Overload protection for one pole of a 10 A breaker: an element that carries the current, warms up and pushes a trip lever. It must hold at 10.5 A for good and trip at 13 A.

Distances run along the element, from the front end of its seat.

- Seat: copper, 4.4 mm wide, flat from 0.4 to 4.4 mm back. Current enters here.
- A flexible 2.5 mm² braid takes the current off at 23.5 mm, on the underside.
- Lever finger: 1.8 mm across, centred at 26.1 mm and 1.15 mm below the seat's plane. It needs about 0.9 mm of push, at 1.8 N.
- A screw tilts the seat, which moves the far end by up to 1.9 mm. Each pole is set this way under current.
- At about 5 mm the element passes through a steel fork, 7.5 mm wide inside.

We'd need 400,000 of them a year.

A bimetal strip that heats itself needs no separate heater. I make it a plain flat piece, 30.8 × 4.4 × 0.76 mm, sheared from strip of its own width, so the only waste is at the cuts.

**Heat.** With a resistive alloy of 1.1 µΩm, the 23.5 mm that carry current have 0.0011 × 23.5 / 3.34 = 7.7 mΩ. That gives 0.85 W at 10.5 A.

**Bow.** I estimate 1.4 mm at 10.5 A. It grows with the square of the current, so about 2.1 mm at 13 A. The 0.7 mm between them is the window for the setting. Both figures are still to be tested.

**Thickness.** The strip's end gives about 3.7 N/mm, so the finger's 1.8 N costs 0.5 mm of bow, which setting under current takes in. A 1 mm strip would be stiffer but bow only 0.76² = 0.58 times as far.

**Ends.** 3.6 mm reach back over the seat, of which 3.2 lie flat for welding. The other end runs 1.1 mm past the finger's centre, so it can't slip off.

The model, in CadQuery:

```python
"""Bimetal, drawn in its place in the pole: x forward from the mounting rail, y up, z across from the strip's middle.

The front end of the seat, from which the brief measures, lies at x 11.7, y 19.3; from there the strip rises forward at 22.1 degrees.
"""

import cadquery as cq
from math import asin, atan2, cos, degrees, dist, radians, sin


def polar(r, angle, centre=(0, 0)):
    return centre[0] + r * cos(radians(angle)), centre[1] + r * sin(radians(angle))


def heading(a, b):
    return degrees(atan2(b[1] - a[1], b[0] - a[0]))


TONGUE_T = 1.52
PIVOT = (42.5, 34)
FINGER = (-6.2, -6)
FINGER_R = 0.9
SUPPORT_V = 18.2
FORK_U = 20.3
KNEE_L = 8.3
SET_TURN = 2.5
BIMETAL_T = 0.76
BIMETAL_W = 4.4
WELD_L = 3.6
BIMETAL_L = 27.2
BIMETAL_GAP = 0.25
KNEE = polar(KNEE_L, 180 - SET_TURN, (FORK_U, SUPPORT_V))
FINGER_AT = (PIVOT[0] + FINGER[0], PIVOT[1] + FINGER[1])
BIMETAL_WAY = heading(KNEE, FINGER_AT) + degrees(asin((FINGER_R + BIMETAL_GAP - TONGUE_T / 2) / dist(KNEE, FINGER_AT)))
BIMETAL_AT = polar((TONGUE_T + BIMETAL_T) / 2, BIMETAL_WAY + 90, KNEE)

bimetal = (
    cq.Workplane("XY", origin=(-WELD_L, 0, 0))
    .box(WELD_L + BIMETAL_L, BIMETAL_T, BIMETAL_W, centered=(False, True, True))
    .rotate((0, 0, 0), (0, 0, 1), BIMETAL_WAY)
    .translate((*BIMETAL_AT, 0))
)

result = bimetal
```
